On each side of a toy robot's head, a loudspeaker sounds through a ring-shaped ear. A centre piece must close the ring to the eye while the sound escapes behind and around the ring. Heights are in mm, outward from the head's skin along the ear's axis.
- Ring: seat 24.7 in diameter, floor at height 1.4, outer lip at 2.8.
- Ring's bore: 15 in diameter, open to the speaker.
- Three through holes in the ring's floor, 2.2 in diameter, on a radius of 10, 120° apart.
- Nothing may stand more than 5 from the skin, and there should be no edge to pick at.
- Children six and over will handle it; it must not come off as a small part.
- 120,000 a year, in a second colour beside the ring.

A second colour means a second piece, so this is a small ABS disc, moulded with a straight pull and parted on the face that lies in the ring.

It is 24.5 mm across, which leaves 0.1 mm a side in the seat. Its rim is level with the ring's lip at 2.8 mm, and from there the face domes by 0.9 mm to 3.7 mm. There is no step for a fingernail.

The back is hollowed over the ring's bore and leaves 1.4 mm at the centre. That gives the sound a little more room to turn outward, and avoids a thick middle that would sink and mark the dome.

Three pegs, 2 mm in diameter and 1.3 mm long, drop into the ring's holes with 0.1 mm a side for glue. They end 0.1 mm above the head's skin, so the disc always seats on the ring's floor. The glued joint needs a pull test.

CAD program (build123d, mm):

```python
"""Ear cap."""

from build123d import *

PLAY = 0.1  # a side, between mouldings
LEAD_IN = 0.3
EAR_H = 2.8
EAR_CAP_D = 24.5
EAR_DOME = 0.9
EAR_WEB, EAR_BORE, EAR_CAP_T = 1.4, 15, 1.4
PEG_D = 2
CAP_PEG_R = 10


def level(z, down=False):
    return Plane((0, 0, z), (1, 0, 0), (0, 0, -1 if down else 1))


rim, top = EAR_CAP_D / 2, EAR_H + EAR_DOME
dome = (rim**2 + EAR_DOME**2) / (2 * EAR_DOME)
with BuildPart() as cap:
    with BuildSketch(Plane.XZ):
        with BuildLine():
            RadiusArc((0, top), (rim, EAR_H), dome)
            Polyline((rim, EAR_H), (rim, EAR_WEB), (CAP_PEG_R - PEG_D / 2 - 0.5, EAR_WEB), (EAR_BORE / 2, EAR_WEB + 0.5), (0, top - EAR_CAP_T), (0, top))
        make_face()
    revolve(axis=Axis.Z)
    with BuildSketch(level(EAR_WEB)):
        with PolarLocations(CAP_PEG_R, 3, start_angle=60):
            Circle(PEG_D / 2)
    extrude(amount=PLAY - EAR_WEB)
    chamfer(cap.edges().group_by(Axis.Z)[0], LEAD_IN)

result = cap.part
```
